At the head of a forklift's fixed mast, the moving mast leans on two sliding pads when a load is up. Design the pad.

- It bears on the flat steel flange of a rail, 40 mm wide, that slides lengthwise at about 0.1 m/s, greased.
- Force: up to 5.5 kN on each pad.
- Behind it is a steel seat, 22 x 120 mm and 5 thick, with two countersunk M5 holes 80 mm apart on its centre line. M5 x 12 screws come from behind.
- From the seat's front to the rail there are 10 mm. Shims of 0.5 mm are to bring the play to 0.5, and a new pad must leave room for three.
- The rail may carry a burr or dirt, and moves both ways.
- Exchangeable on site.
- 400 a year.

Steel sliding on steel under load would gall, so the pad is phosphor bronze, sawn from flat bar and drilled. It covers the seat's length: 120 x 20 mm. Its flat face is about 2,210 mm² without the holes and ends, so 5.5 kN presses with 2.5 MPa, which is mild for greased bronze at this speed.

Eight millimetres of thickness, three shims of 0.5 and the 0.5 of play fill the 10 mm. As the pad wears, more shims go in.

The two M5 threads are in the pad itself, so no screw head lies in the running face. With seat and shims in front of it, a 12 mm screw enters 5.5 mm and ends 2.5 below the face. Each shim added for wear draws it back by 0.5, so its end stays that far below.

Both ends of the face fall away by 1 mm at 15°. The pad then rides over grease and burrs, whichever way the rail moves. These slopes are gone once 1 mm has worn away, so the pad is changed when it is down to 7 mm. Five shims are behind it by then, and the screws still hold in 4.5 mm of thread.

The model, in CadQuery:

```python
"""Wear pad."""

import math
import cadquery as cq

WEAR_W = 20
WEAR_L = 120
WEAR_T = 8
WEAR_LEAD = (1, 15)
WEAR_SCREWS = [(0, -40), (0, 40)]

deep, angle = WEAR_LEAD
flat = WEAR_L / 2 - deep / math.tan(math.radians(angle))

result = (
    cq.Workplane("YZ")
    .polyline([
        (-WEAR_L / 2, 0),
        (WEAR_L / 2, 0),
        (WEAR_L / 2, WEAR_T - deep),
        (flat, WEAR_T),
        (-flat, WEAR_T),
        (-WEAR_L / 2, WEAR_T - deep),
    ])
    .close()
    .extrude(WEAR_W / 2, both=True)
    .faces(">Z")
    .workplane(origin=(0, 0, 0))
    .pushPoints(WEAR_SCREWS)
    .hole(5)
)
```
